- One of two rails along the middle of a case sealer's bed. It carries narrow boxes and holds the units between the rails.
- Datum: exit end, box surface, machine centreline. Inner face 44 mm from centre; length 1,505 mm.
- End frames: 45 mm flanges under both ends, 20 mm down. Spacer blocks stand on them at 28 and 1,477 mm.
- 10 mm pins: 1,105 mm along, 42 down; 1,315 along, 67 down.
- Tape head, M6 screws: 365 along, 60 down; 685 along, 70 down.
- M12 × 1 photocells looking up, 61 mm from centre, at 905 and 1,445 mm.
- Keep clear: a moving link crossing at 1,385 to 1,420 mm, top 53 mm down; cross tubes 102 mm down, at 740 to 800 and 1,355 to 1,415 mm; roller tracks from 78 mm out; the side drives' chain cases, which close in to 72 mm from centre at 13 to 201 mm and hang 6 mm below the box surface.
- Load: 145 N anywhere.
- 200 a year.

The rail needs a smooth top for boxes and a deep side for pins and screws, so it is an angle: 4 mm S235, laser cut, bent once and powder coated. The top flange reaches 71 mm from the centreline, which leaves 7 mm to the roller tracks and room for the photocells. To the chain cases of the closed drives that would leave only 1.3 mm, which is too little: their cylinder works on a 120 mm lever and the drives swing on 300 mm arms, so 1 mm of error at the cylinder can bring a case 2.5 mm nearer, into the flange. So the flange is trimmed to 67 mm from the centreline over its first 215 mm, which leaves 5 mm and stays clear of the photocells. The web goes down 99 mm, which leaves 3 mm to the first cross tube. At 102 mm there would be no gap, and a tube welded 1 mm high would lift the rail off an end frame.

Both ends are notched to 20 mm deep, with 2 mm to spare along the flanges, so the rail sits over the end frames. From 1,335 mm on, the web is cut back to 47 mm deep, which clears the moving link by 6 mm.

That cut is the place to check. With 145 N there, the rail sees about 19 N·m, and the web alone gives 4 × 47²/6 = 1,470 mm³, so 13 MPa.

The pin holes are reamed in line with the opposite rail after welding, and the photocell holes are drilled and tapped after bending, as their edges lie 2 mm from the bend and would be pulled out of round.

The model, in FreeCAD:

```python
"""Front centre rail.

x = 0 lies 1,005 mm in from the exit end, y = 0 on the machine's centreline
with the front at -y, and z = 0 on the floor, 657 mm below the box surface.
"""

import math

import FreeCAD as App
import Part
from FreeCAD import Vector

CLEAR = {4: 4.5, 5: 5.5, 6: 6.6, 8: 9}
SHEET = 4

BED_Z = 657
FRAME_TOP = 637
FRAME_BOTTOM = 501
EXIT_X = -1005
BULKHEAD_X = 500
TOP_FLANGE = 45
FLOOR_Z = FRAME_BOTTOM + SHEET
EYE_XS, EYE_Y = {-1: (440, -100), 1: (130, -800)}, 61
INSIDE = 44  # half the room between the centre rails
SWING_Z = 604
CROSS_TOP = FLOOR_Z + 50
WEB_BOTTOM = CROSS_TOP + 3  # clear of the cross tubes
TRIM_L, TRIM_Y = 215, 67  # flange beside the chain cases
FORK = (100, 615)
FORK_ANCHOR = (310, 590)
TAPER_XS = (-700, -520)
TAPER_MOUNTS = [(-120, 60), (200, 70)]

s = -1

a, b = EXIT_X + TOP_FLANGE + 2, BULKHEAD_X - TOP_FLANGE - 2
web, web_back = s * INSIDE, s * (INSIDE + SHEET)
bend = 1.25 * SHEET  # inside radius

# Sheet bent into a web and a top flange
bend_y, bend_z = web_back + s * bend, BED_Z - SHEET - bend  # centre of the bend


def on_bend(radius):
    """Point halfway round the bend."""
    d = radius * math.sqrt(0.5)
    return Vector(EXIT_X, bend_y - s * d, bend_z + d)


p1 = Vector(EXIT_X, web, WEB_BOTTOM)
p2 = Vector(EXIT_X, web, bend_z)
p3 = Vector(EXIT_X, bend_y, BED_Z)
p4 = Vector(EXIT_X, s * 71, BED_Z)
p5 = Vector(EXIT_X, s * 71, BED_Z - SHEET)
p6 = Vector(EXIT_X, bend_y, BED_Z - SHEET)
p7 = Vector(EXIT_X, web_back, bend_z)
p8 = Vector(EXIT_X, web_back, WEB_BOTTOM)
profile = Part.Wire([
    Part.LineSegment(p1, p2).toShape(),
    Part.Arc(p2, on_bend(bend + SHEET), p3).toShape(),
    Part.LineSegment(p3, p4).toShape(),
    Part.LineSegment(p4, p5).toShape(),
    Part.LineSegment(p5, p6).toShape(),
    Part.Arc(p6, on_bend(bend), p7).toShape(),
    Part.LineSegment(p7, p8).toShape(),
    Part.LineSegment(p8, p1).toShape(),
])
rail = Part.Face(profile).extrude(Vector(BULKHEAD_X - EXIT_X, 0, 0))

# Notches at the ends of the web
exit_notch = Part.makeBox(a - EXIT_X, 200, FRAME_TOP - CROSS_TOP, Vector(EXIT_X, -100, CROSS_TOP))
bulkhead_outline = Part.makePolygon([
    Vector(x, -100, z)
    for x, z in [
        (330, CROSS_TOP),
        (BULKHEAD_X, CROSS_TOP),
        (BULKHEAD_X, FRAME_TOP),
        (b, FRAME_TOP),
        (b, SWING_Z + 6),
        (330, SWING_Z + 6),
        (330, CROSS_TOP),
    ]
])
bulkhead_notch = Part.Face(bulkhead_outline).extrude(Vector(0, 200, 0))
rail = rail.cut(exit_notch).cut(bulkhead_notch)

# Flange trimmed at the exit end, clear of the chain cases
flange_trim = Part.makeBox(TRIM_L, 80 - TRIM_Y, 200, Vector(EXIT_X, s * 80, BED_Z - 100))
rail = rail.cut(flange_trim)

# Holes through the web
holes_at = [(10, FORK), (10, FORK_ANCHOR), *[(CLEAR[6], (TAPER_XS[1] + u, BED_Z - w)) for u, w in TAPER_MOUNTS]]
for d, (x, z) in holes_at:
    rail = rail.cut(Part.makeCylinder(d / 2, 200, Vector(x, -100, z), Vector(0, 1, 0)))

# Eye holes through the top flange
for x in EYE_XS[s]:
    rail = rail.cut(Part.makeCylinder(12 / 2, 3 * SHEET, Vector(x, s * EYE_Y, BED_Z - 2 * SHEET)))

result = rail
Part.show(result)
```
